Four pins hold a toy's motor module down on its deck. A child pushes them in from below and pulls them out again, without tools.
- Each passes through a 4.3 mm hole in the deck, 1.8 mm thick, and the same hole in the module's floor, 1.5 mm thick. Both are countersunk to 5.1 mm from below.
- Above the floor only 2 mm is free, because the motor's rear bearing hangs there.
- The four share about 0.7 N, the weight of the module and what is clipped to it, when the toy is held upside down, and a sideways shaking force of 1.7 N at 75 Hz.
- The joint must survive many rebuilds.
- Yearly need: 120,000.

It is pushed in by hand, so the pin is a split peg that snaps through both plates. Acetal takes the repeated bending. The pin is moulded flat, parted in its middle plane, and the peg has flats 3 mm apart.

Each arm is about 1 mm thick at its root and has a barb standing 0.3 mm beyond the bore. With only 3.3 mm of plate to pass, the arms would be short and stiff. The slit therefore runs on 1.2 mm behind the shoulder, which gives about 4.75 mm of arm: 1.5 × 1 × 0.3 / 4.75² is 2 % strain.

The barbs slope both ways, so a pull frees them. The tip rises 1.4 mm above the floor, within the 2 mm allowed.

The head is a flange 7.5 mm long, which bridges the countersink. A rounded bend behind it joins the arms and gives the fingers a hold.

The part in FreeCAD (millimetres):

```python
"""Module pin; +x points up into the module, and x = 0 is the deck's underside."""

import math

import FreeCAD as App
import Part
from FreeCAD import Vector

PLATE = 1.8  # the deck
SOCKET_D = 4.3  # the holes in the deck and the module's floor
PEG_FLAT = 3
PEG_SPRING, PEG_BARB, PEG_RAMP, PEG_NOSE = 0.1, 0.3, 0.3, 1.4  # each arm, beyond the bore; passing it strains an arm by under 2 %
SHORT_SLIT = (2.3, 2.8, 1.2)
PIN_HEAD, PIN_DOME = (1.1, 7.5), (2.5, 2.7)  # a flange, and the bend behind it that joins the peg's arms
CLIP_W = 4
WALL = 1.5


def peg(bore):
    """The +y half of a round peg with two flats, along +x from a shoulder; once it is slit, its barbs catch behind a bore of this length."""
    foot = bore - 0.05
    behind = SHORT_SLIT[2] + 0.1
    root = -0.05 + (PEG_SPRING + 0.05) * behind / (foot + behind)  # the arm's slope starts this far behind the shoulder
    sections = []
    for x, out in ((0, root), (foot, PEG_SPRING), (foot + PEG_RAMP, PEG_BARB), (foot + PEG_RAMP + 0.2, PEG_BARB), (bore + PEG_NOSE, -0.1)):
        sections.append(Part.Wire(Part.makeCircle(SOCKET_D / 2, Vector(x, out, 0), Vector(1, 0, 0))))
    body = Part.makeLoft(sections, True, True)
    return body.common(Part.makeBox(4 * bore, SOCKET_D, PEG_FLAT, Vector(-2 * bore, 0, -PEG_FLAT / 2)))


def peg_slit(bore, root_w, tip_w, depth):
    """The slit that parts a peg into two sprung arms; it runs on behind the shoulder, to a round end."""
    side = [(-depth, root_w / 2), (0, root_w / 2), (bore, tip_w / 2), (bore + 2 * PEG_NOSE, tip_w / 2)]
    points = [Vector(x, -y, -CLIP_W) for x, y in side] + [Vector(x, y, -CLIP_W) for x, y in side[::-1]]
    slit = Part.Face(Part.makePolygon(points + points[:1])).extrude(Vector(0, 0, 2 * CLIP_W))
    corners = [e for e in slit.Edges if e.BoundBox.ZLength > CLIP_W and e.CenterOfMass.x < -depth + 0.01]
    return slit.makeFillet(0.55, corners)


def pin_head():
    """The flange and the dome behind it, drawn as one outline."""
    z = -CLIP_W / 2
    t, h = PIN_HEAD[0], PIN_HEAD[1] / 2
    r = 0.4
    k = r * (1 - math.sqrt(0.5))
    start = math.asin(t / PIN_DOME[0])
    y = PIN_DOME[1] * math.cos(start)

    def line(x1, y1, x2, y2):
        return Part.makeLine(Vector(x1, y1, z), Vector(x2, y2, z))

    def arc(x1, y1, x2, y2, x3, y3):
        return Part.Arc(Vector(x1, y1, z), Vector(x2, y2, z), Vector(x3, y3, z)).toShape()

    dome = Part.Ellipse(Vector(0, PIN_DOME[1], z), Vector(-PIN_DOME[0], 0, z), Vector(0, 0, z))
    outline = Part.Wire([
        line(0, -h + r, 0, h - r),
        arc(0, h - r, -k, h - k, -r, h),
        line(-r, h, -t + r, h),
        arc(-t + r, h, -t + k, h - k, -t, h - r),
        line(-t, h - r, -t, y),
        dome.toShape(start, math.pi - start),
        line(-t, -y, -t, -h + r),
        arc(-t, -h + r, -t + k, -h + k, -t + r, -h),
        line(-t + r, -h, -r, -h),
        arc(-r, -h, -k, -h + k, 0, -h + r),
    ])
    return Part.Face(outline).extrude(Vector(0, 0, CLIP_W))


slit = peg_slit(PLATE + WALL, *SHORT_SLIT)
arm = peg(PLATE + WALL).cut(slit)
pin = pin_head().cut(slit)
pin = pin.fuse([arm, arm.mirror(Vector(0, 0, 0), Vector(0, 1, 0))])

result = pin
Part.show(result)
```
